- A feeding wagon hangs from its rail trolley by this pin and swivels on it, 35 degrees each way in curves.
- Datum: the top face of a flanged bronze bush in the trolley. Bush: bore 25 H8, flange 39, 25 long. The pin turns in it.
- Below it is the wagon's steel sleeve, outside 35. Its bore is 25 from 29 to 114.5 mm under the datum, and narrower below that. It has two 8.1 mm cross holes right through, 67.5 and 89.5 mm under the datum, for fixing the pin.
- A wheel can come down to 10 mm above the datum.
- Loads: 3.6 kN hanging, if one pin has to carry the whole loaded wagon, and 200 N m of bending when a cow pushes.
- If one fastener fails, the wagon must still hang.
- Damp barn air; 400 a year.

Hanging load is the easy part here: 3.6 kN on one M8 bolt, cut at two places through the thread, is 3600/73 = 49 MPa. The cow's push decides the steel. 200 N m on a plain 25 mm pin is 130 MPa. If all of it reached the upper cross hole, where the section modulus falls to about 730 mm³, it would be 275 MPa. I take 42CrMo4, bought quenched and tempered: it yields at 650 MPa or more, which leaves a margin of two or more. Annealed bar would not.

The head is 39 mm across, like the bush's flange, and 6 thick, so 4 mm remain under the wheel. The shank is 24.96 mm, a running fit in the bush, and 112.5 long, which stops it 2 mm short of the step in the sleeve's bore. A 1.5 mm chamfer leads it in.

Cross bolts fix the height by their holes. A nut on the pin's end would clamp the swivel if someone overtightened it; here no torque changes the end play. The pin is turned, cross-drilled and zinc-plated.

The model, in CadQuery:

```python
"""Swivel pin. The wagon hangs on it by two cross bolts, either of which carries it; no torque on them changes the swivel's end play.
z counts up from the rail's underside, which is 92.5 mm above the datum, the top face of the bush"""

import cadquery as cq

YOKE_TOP = -96
PIN_D, PIN_HEAD, PIN_END, PIN_BOLT_Z, PIN_BOLT_HOLE = 25, (39, 6), -205, (-160, -182), 8.1
BUSH_FLANGE = (39, 3.5)
PIN_SEAT = YOKE_TOP + BUSH_FLANGE[1]

(head_d, head_h), journal = PIN_HEAD, PIN_D - 0.04  # 25 f7

head = (
    cq.Workplane("XY", origin=(0, 0, PIN_SEAT))
    .circle(head_d / 2)
    .extrude(head_h)
    .faces(">Z").chamfer(1)
    .faces("<Z").chamfer(0.3)
)
bolt_holes = (
    cq.Workplane("YZ")
    .pushPoints([(0, z) for z in PIN_BOLT_Z])
    .circle(PIN_BOLT_HOLE / 2)
    .extrude(PIN_D, both=True)
)
pin = (
    cq.Workplane("XY", origin=(0, 0, PIN_END))
    .circle(journal / 2)
    .extrude(PIN_SEAT - PIN_END)
    .faces("<Z").chamfer(1.5)
    .union(head)
    .cut(bolt_holes)
)

result = pin
```
